At the far end of a linear actuator, one part closes the body, carries the drive screw's end and takes the overrunning carriage's hit. Datum: the body's end face, its centreline and its underside.

The screw's axis is 35 mm up. Its 17 mm bearing, 6 mm wide, starts 0.5 mm outside the face and must be free to slide; the shaft ends at 9 mm. Two bumpers with 6.1 mm stems, 4 mm long, sit 15.5 mm either side of the axis and push outward with 3.1 kN together. The body offers M3 threads 25 mm off centre, 4.5 and 23.5 mm up, and 3 mm dowels 4 mm proud, 10 mm up. A cover rests at 55 mm height and ends 3.6 mm outside the face, with M3 screws 3 mm inside it, 10 mm off centre. The cover's skirts, their inner faces 25.4 mm off centre, hang down to 41.5 mm height. The screw's nut stops 10.5 mm short of the face. 1,200 a year.

The bumpers push 11.5 mm above the upper screws, so the plate tries to pivot on its lower edge. That puts about 2.2 kN on each upper M3, against 4.9 kN proof for class 12.9. A 12 mm plate of 6061-T6 carries the bending.

It is milled with the bearing seat, dowel holes and mating face in one set-up, so the dowels set the seat on the screw's line. The seat is 17 H7 and 7.5 mm deep, which leaves the bearing 1 mm to move outward when the screw grows more than the body. A 12 mm relief, 10 mm deep, clears the shaft's end.

The cover's screws lie inboard of the plate, over the body. A tongue 7 mm long and 4 mm thick reaches in to meet them and ends 3.5 mm short of the nut. Two 6 mm holes, 4.5 mm deep, grip the bumper stems.

The part in build123d (millimetres):

```python
"""Tail plate."""

from build123d import *

BODY_L, BODY_W, AXIS_Z = 505, 58, 35
EDGE = 0.3  # broken edges
LEAD_IN = 0.5  # at the mouths of seats
CLEARANCE = {1.6: 1.8, 2.5: 2.9, 3: 3.4, 4: 4.5}  # ISO 273 medium
COUNTERBORE = {3: 6, 4: 7.5}
DOWEL_HOLE = 5
DOWEL_SLIP = 3.02
TAIL_PLATE_T = 12
TAIL_LIP = 8
PLATE_H = 56
PLATE_R = 1
LEDGE_Z = 41
CORE_W, CORE_TOP_W, CORE_DROP, CORE_R = 44, 37, 1, 3.2
PLATE_RELIEF = 0.3  # the lower edge stays clear of the machine's bed
TONGUE_L, TONGUE_W, TONGUE_T = 7, 30, 4  # carries the cover's screws at the tail, clear above the nut
END_HOLE_YS = (-25, 25)
END_SCREWS = [(y, z) for y in END_HOLE_YS for z in (4.5, 23.5)]
END_SCREW_SINK = 3.8
END_DOWELS = [(y, 10) for y in END_HOLE_YS]  # pressed into each end of the base; they put the plate's bore on the screw's line
COVER_Z = 57
COVER_T = 2
COVER_SCREW_XS, COVER_SCREW_PITCH = (9, 490), 20
COVER_SCREWS = [(x, side * COVER_SCREW_PITCH / 2) for x in COVER_SCREW_XS for side in (-1, 1)]
CORE_Z = COVER_Z - COVER_T
TAIL_BEARING = (6, 17, 6)
TAIL_SEAT_DEPTH, TAIL_RELIEF_D, TAIL_RELIEF_DEPTH = 7.5, 12, 10  # the outer ring floats in its seat
STEM_HOLE = 6
STEM_DEPTH = 4.5
TAIL_BUMPER_Y = 15.5


def mirrored(half):
    """A closed outline from its right half."""
    return half + [(-u, v) for u, v in reversed(half)]


def near(vertices, points):
    """Those of a sketch's vertices that lie at the points or at their mirror images."""
    return [v for v in vertices if any(abs(abs(v.X) - abs(u)) + abs(v.Y - w) < 1e-4 for u, w in points)]


def facing(normal, points):
    """Places on a face, z pointing out of it."""
    return [Plane(p, z_dir=normal).location for p in points]


def seat(d, depth, lead_in=LEAD_IN):
    """Cutter for a flat-bottomed seat with a lead-in."""
    outline = [(0, 0), (d / 2 + lead_in, 0), (d / 2, -lead_in), (d / 2, -depth), (0, -depth)]
    return Solid.revolve(Face(Wire.make_polygon([(r, 0, z) for r, z in outline])), 360, Axis.Z)


def plate_outline():
    with BuildSketch() as outline:
        with Locations((0, PLATE_RELIEF)):
            RectangleRounded(BODY_W, PLATE_H - PLATE_RELIEF, PLATE_R, align=(Align.CENTER, Align.MIN))
    return outline.sketch


def plate_rebate():
    """What is cut from an end plate behind its lip, to let the cover over it."""
    root, out = (CORE_W / 2, LEDGE_Z), BODY_W / 2 + 10
    with BuildSketch() as rebate:
        Polygon(*mirrored([(CORE_TOP_W / 2, CORE_Z), (CORE_W / 2, CORE_Z - CORE_DROP), root, (out, LEDGE_Z), (out, PLATE_H + 10)]), align=None)
        fillet(near(rebate.vertices(), [root]), CORE_R)
    return rebate.sketch


def end_plate(thickness, lip):
    """The plate without its tongue, bearing seat and bumper holes; the outer face lies at x = 0, the body's end face at x = thickness."""
    outline, rebate = Plane.YZ * plate_outline(), Plane.YZ.offset(lip) * plate_rebate()
    with BuildPart() as plate:
        extrude(outline, thickness, dir=(1, 0, 0))
        chamfer(plate.faces().sort_by(Axis.X)[0].edges(), EDGE)
        extrude(rebate, thickness, dir=(1, 0, 0), mode=Mode.SUBTRACT)
        with Locations(facing((1, 0, 0), [(thickness, y, z) for y, z in END_DOWELS])):
            add(seat(DOWEL_SLIP, DOWEL_HOLE, EDGE), mode=Mode.SUBTRACT)
        with Locations(facing((-1, 0, 0), [(0, y, z) for y, z in END_SCREWS])):
            CounterBoreHole(CLEARANCE[3] / 2, COUNTERBORE[3] / 2, END_SCREW_SINK)
    return plate.part


blank = end_plate(TAIL_PLATE_T, TAIL_LIP)
with BuildPart() as plate:
    add(blank)
    with Locations((TAIL_PLATE_T, 0, CORE_Z)):
        Box(TONGUE_L, TONGUE_W, TONGUE_T, align=(Align.MIN, Align.CENTER, Align.MAX))
    with Locations([(BODY_L - x, y, CORE_Z) for x, y in COVER_SCREWS[2:]]):
        Hole(3 / 2, TONGUE_T)
    with Locations(facing((1, 0, 0), [(TAIL_PLATE_T, 0, AXIS_Z)])):
        add(seat(TAIL_BEARING[1], TAIL_SEAT_DEPTH), mode=Mode.SUBTRACT)  # 17 H7, for a 606 bearing
        Hole(TAIL_RELIEF_D / 2, TAIL_RELIEF_DEPTH)
    with Locations(facing((1, 0, 0), [(TAIL_PLATE_T, side * TAIL_BUMPER_Y, AXIS_Z) for side in (-1, 1)])):
        add(seat(STEM_HOLE, STEM_DEPTH, EDGE), mode=Mode.SUBTRACT)

result = plate.part
```
